A toothed wheel measures stem length on a harvester head, and this shaft carries it in the measuring arm and shows its rotation to a magnetic encoder; 60 are built a year. From the arm's face, with depth counted into the arm, a 3204 bearing with a 20 mm bore lies from 5.6 to 26.2 mm and is held on the shaft by a 1.2 mm circlip, and the encoder's face is at 36.8 mm and reads a magnet 6 mm across and 3 mm thick. The wheel's web, 6.35 mm thick and 8.6 mm outside the arm's face, has a 30 mm bore and four M6 × 14 screws on a 54 mm circle; the wheel is pressed on the stem with up to 1.9 kN, 7.3 mm inside the face, at about 600 rpm in wet and dirt.

The magnet decides the material. Ordinary steel round it would short its field before the encoder sees it, so the shaft is turned from austenitic 316, which doesn't rust either.

Strength is no problem. The wheel's load acts only 1.7 mm from the bearing's shoulder, so the 20 mm journal hardly bends.

A 74 mm flange carries the web. It is 7.6 mm thick, which gives the M6 screws their full thread, and it runs 1 mm clear of the arm. A 29.6 mm spigot centres the web. Behind the flange a 26 mm shoulder meets the bearing's inner ring, and a groove after the journal takes the circlip.

The shaft ends at 34 mm, with the magnet glued flush in a 6.1 mm pocket. That leaves 2.8 mm to the encoder, and nothing touches.

The model, in CadQuery:

```python
"""Wheel shaft. Of austenitic steel, which does not short the magnet in its tip."""

import cadquery as cq

T16 = 15.88
T51 = 50.8
CLIP = {20: (19, 1.2, 26), 25: (23.9, 1.2, 31), 35: (33, 1.5, 43)}  # DIN 471: groove, thickness, outside
MEASURE_Y = -43.5
WHEEL_SCREWS = 27
WHEEL_PILOT = 30
WHEEL_FLANGE = MEASURE_Y + T51 - T16  # the web's face; the first of the wheel's two toothed rings, 15.88 thick, reaches from it to the stem's middle plane
WHEEL_BEARING = (20, 47, 20.6)
BEARING_SPAN = (5.6, 26.2)
MAGNET = (6, 3)
POCKET = (50, 16)
SHAFT_TIP = T51 - POCKET[1] - 0.8


def turned(*profile):
    """Revolves the profile (radius, z) about z."""
    return cq.Workplane("XZ").polyline(profile).close().revolve(360, (0, 0, 0), (0, 1, 0))


(groove, clip, _), (front, back), r, pilot = CLIP[20], BEARING_SPAN, WHEEL_BEARING[0] / 2, WHEEL_PILOT / 2 - 0.2
shaft = turned((0, WHEEL_FLANGE - 7), (pilot - 0.8, WHEEL_FLANGE - 7), (pilot, WHEEL_FLANGE - 6), (pilot, WHEEL_FLANGE), (37, WHEEL_FLANGE), (37, -1), (13, -1), (13, front), (r, front), (r, back + 0.1),
               (groove / 2, back + 0.1), (groove / 2, back + clip + 0.2), (r, back + clip + 0.2), (r, SHAFT_TIP - 1), (r - 1, SHAFT_TIP), (0, SHAFT_TIP))
shaft = shaft.faces(">Z").workplane(origin=(0, 0, 0)).polarArray(WHEEL_SCREWS, 0, 360, 4).hole(6)
shaft = shaft.faces(">Z").workplane(origin=(0, 0, 0)).hole(MAGNET[0] + 0.1, MAGNET[1])

result = shaft
```
